A bulkhead is wanted for the nose of a model aircraft's fuselage, a nylon shell 93.6 mm wide inside with 9 mm corner radii, its floor at z −78.8 and its roof at z 58.9 (z from the tail boom's axis, y from the centre plane). An equipment tray 64 mm wide and 3 mm thick, top at z −44, slides through it lengthwise. A 6 mm landing gear plate lies 0.1 mm above the floor behind it and sends a 40 mm wide tab through; a hard landing pushes up there with about 170 N. The bulkhead holds a battery socket of 10.4 × 21 mm, upright at y 21, z 26, and a bracket on two 2.9 mm screws at y ±8, z 44. Power leads of 5.5 mm must pass, and plugs are pulled by hand. The team builds two a year.

Everything this bulkhead does lies in one plane, so it is laser-cut from 3 mm plywood. The outline is 93.4 mm wide and about 137 mm high, with 9.5 mm corners that clear the shell's.

The tray's slot is 0.1 mm larger all round. Lips reach 6 mm over each tray edge, so the frame is held both ways while the glue sets. Above the slot a 78 × 49 mm window passes the leads and leaves sides 7.7 mm wide. A 20 × 32 mm opening saves weight across the centre from the socket, whose hole is 10.6 × 21.2 mm. The bracket's holes are 3.2 mm.

The gear plate's tab enters a notch at the bottom and bears under a web 6.6 mm deep. The plate's end is glued to the frame on both sides of the tab and shares the load. That web is the place to watch in landing tests.

The model, in build123d:

```python
"""Front frame."""

import math
from build123d import *

GLUE = 0.1  # bond line
PLAY = 0.3  # room round printed pieces; the frame stays twice this below the shell's roof
PLY = 3
THICK_PLY = 6
WING_Z, INCIDENCE = 33, 1.5
POD_REAR = -245
POD_HALF = 48
POD_WALL = 1.2
POD_COVE = 9  # the wider inside corners make four longerons
BACK_R, BACK_X, BACK_Z = 500, 115, 62  # the back is one arc, highest here
BELLY_Z, BELLY_FLAT, BELLY_R = -80, (0, 120), (700, 7000)
SIDE_FLAT, SIDE_R = (-100, 150), (1200, 5000)
HATCH_X = (58, 344)
RIM = 3.1
SILL = (3, 11.5)
FRAME_X = {"front": 110, "gear": 2, "saddle front": -70, "saddle rear": -137, "rear": POD_REAR}  # rear faces
TRAY_Z = -44
TRAY_HALF = 32
TRAY_LIP = 6
GEAR_TAB = 20  # half width
XT90 = (21, 10.4, 18)
POWER_AT, ARMING_AT = (21, 26), (88, 36)  # battery socket y, z; arming socket x and its bracket's z
BRACKET_SCREW_Y = 8
BOOM_D = 25
SIDES = (-1, 1)


def tan(angle):
    return math.tan(math.radians(angle))


def sag(run, radius):
    return radius - math.sqrt(radius**2 - run**2)


def window(u, v, radius=0, mode=Mode.SUBTRACT):
    """A rectangle between pairs of coordinates, in the open sketch."""
    with Locations((sum(u) / 2, sum(v) / 2)):
        if radius:
            RectangleRounded(abs(u[1] - u[0]), abs(v[1] - v[0]), radius, mode=mode)
        else:
            Rectangle(abs(u[1] - u[0]), abs(v[1] - v[0]), mode=mode)


def both(half):
    return -half, half


FLOOR_Z = BELLY_Z + POD_WALL + GLUE
TRAY_UNDER = TRAY_Z - PLY


def pod_back(x):
    return BACK_Z - sag(x - BACK_X, BACK_R)


def pod_belly(x):
    return BELLY_Z + sag(min(x - BELLY_FLAT[0], 0), BELLY_R[0]) + sag(max(x - BELLY_FLAT[1], 0), BELLY_R[1])


def pod_side(x):
    return POD_HALF - sag(min(x - SIDE_FLAT[0], 0), SIDE_R[0]) - sag(max(x - SIDE_FLAT[1], 0), SIDE_R[1])


def wing_seat(x):
    return WING_Z + x * tan(INCIDENCE)


def frame_outline(x, thickness=PLY, bore=BOOM_D + 2 * GLUE):
    """What fits inside the shell between x and x + thickness."""
    faces, inside = (x, x + thickness), POD_WALL + GLUE
    half = min(map(pod_side, faces)) - inside
    bottom = max(map(pod_belly, faces)) + inside + (0.1 if x < 0 else 0)
    with BuildSketch() as outline:
        if x < 0:
            window(both(half), (bottom, 60), POD_COVE + 0.5, Mode.ADD)
            window(both(60), (wing_seat(x) - PLAY, 70))
            for side in SIDES:
                window((side * (half - SILL[1]), side * 60), (wing_seat(x) - SILL[0] - PLAY, 70))
            Circle(bore / 2, mode=Mode.SUBTRACT)
        else:
            top = min(map(pod_back, faces)) - (RIM + 2 * PLAY if x > HATCH_X[0] else inside + GLUE)
            window(both(half), (bottom, top), POD_COVE + 0.5, Mode.ADD)
    return outline.sketch


def tray_slot(half):
    """A frame slides along the tray on this slot, whose lips hold the tray's edges."""
    window(both(half + GLUE), (TRAY_UNDER - GLUE, TRAY_Z + GLUE))
    window(both(half - TRAY_LIP), (TRAY_Z, -30))


def gear_notch():
    window(both(GEAR_TAB + GLUE), (BELLY_Z, FLOOR_Z + THICK_PLY + GLUE))


with BuildPart() as frame:
    with BuildSketch(Plane.YZ):
        add(frame_outline(FRAME_X["front"]))
        tray_slot(TRAY_HALF)
        window(both(39), (-40, 9), 6)
        window((-38, -18), (16, 48), 6)
        window(both(38), (-66, -53), 5)
        with Locations(POWER_AT):
            Rectangle(XT90[1] + 2 * GLUE, XT90[0] + 2 * GLUE, mode=Mode.SUBTRACT)
        with Locations(*[(y, ARMING_AT[1] + 8) for y in both(BRACKET_SCREW_Y)]):
            Circle(1.6, mode=Mode.SUBTRACT)
        gear_notch()
    extrude(amount=PLY)

result = frame.part
```
